Each side plate of a tracked mower's frame narrows to a strip 60 mm high between a notch and a window. It needs a stiffener on its inner face that also holds two lift pivots. Measure x rearward from the front cross tube, z up from the strip's lower edge, and depth inward from the plate.

- Pivot sleeves, 19.9 mm: x 50 and 284, z 36. The cranks' bushes turn 21.5 mm inward and need 1 to 2 mm of end play.
- An actuator bracket is welded on at x 205 to 265. It brings 1,500 N along x, at z 86 and 42 mm inward.
- Cable clips: M5 on the inner face at x 148 and 418, z 25.
- A gearmotor's foot begins at x 459.
- A 44 kg deck may knock against the underside.
- Two per machine, 600 a year, left and right.

A closed section suits a load that stands off to one side, because it resists twist as well as bending. Rectangular tube 60 × 20 × 3 in S235 covers the strip's full height. Its 20 mm depth leaves 1.5 mm of end play at the crank bushes. It is sawn to 456 mm, 3 mm short of the gearmotor.

The actuator acts 56 mm above the tube's middle and 32 mm to the side of it. At a pivot hole, with the tube's rounded corners counted, that gives at most 84,000 / 4,510 = 19 MPa upright and 48,000 / 1,690 = 28 MPa sideways. S235 yields at 235 MPa, so a thicker wall would only add mass.

The 20 mm pivot holes pass through both walls and support each sleeve at both faces. The M5 threads also go through both walls. Either face can then be the inner one, so the same rail fits both sides, and 600 a year are one part.

CAD program (CadQuery, mm):

```python
"""Side rail. Backs the side plate from the front tube to the gearmotor, and holds both pivot sleeves.
The solid is centred on its origin: its length runs rearward along z, its height upward along x.
The constants count x and z from the machine's origin, 348 mm behind the front tube's rear face and 278 mm below the strip's lower edge."""

import cadquery as cq

SILL = 338
TUBE = (60, 40, 3)
RAIL = (60, 20, 3)
FRONT_TUBE_AT = (-368, 308)
RAIL_X = (FRONT_TUBE_AT[0] + TUBE[1] / 2, 108)
RAIL_Z = SILL - RAIL[0] / 2
RAIL_CLIP_X = (-200, 70)
RAIL_CLIP_Z = 303
PIVOT, REAR_PIVOT = (-298, 314), (-64, 314)
BUSH = (20, 23, 21.5, 30, 1.5)  # flanged plain bush GFM-2023-21


def box_tube(section, length):
    width, height, wall = section
    bore = cq.Workplane().box(width - 2 * wall, height - 2 * wall, length).edges("|Z").fillet(wall)
    return cq.Workplane().box(width, height, length).edges("|Z").fillet(2 * wall).cut(bore)


RAIL_LENGTH, RAIL_MIDDLE = RAIL_X[1] - RAIL_X[0], sum(RAIL_X) / 2
RAIL_SLEEVES, RAIL_TAPS = ([(z - RAIL_Z, x - RAIL_MIDDLE) for x, z in places]
                           for places in ((PIVOT, REAR_PIVOT), [(x, RAIL_CLIP_Z) for x in RAIL_CLIP_X]))

result = (
    box_tube(RAIL, RAIL_LENGTH)
    .copyWorkplane(cq.Workplane("XZ", origin=(0, -RAIL[1] / 2, 0)))
    .pushPoints(RAIL_SLEEVES)
    .hole(BUSH[0])
    .pushPoints(RAIL_TAPS)
    .hole(5)
)
```
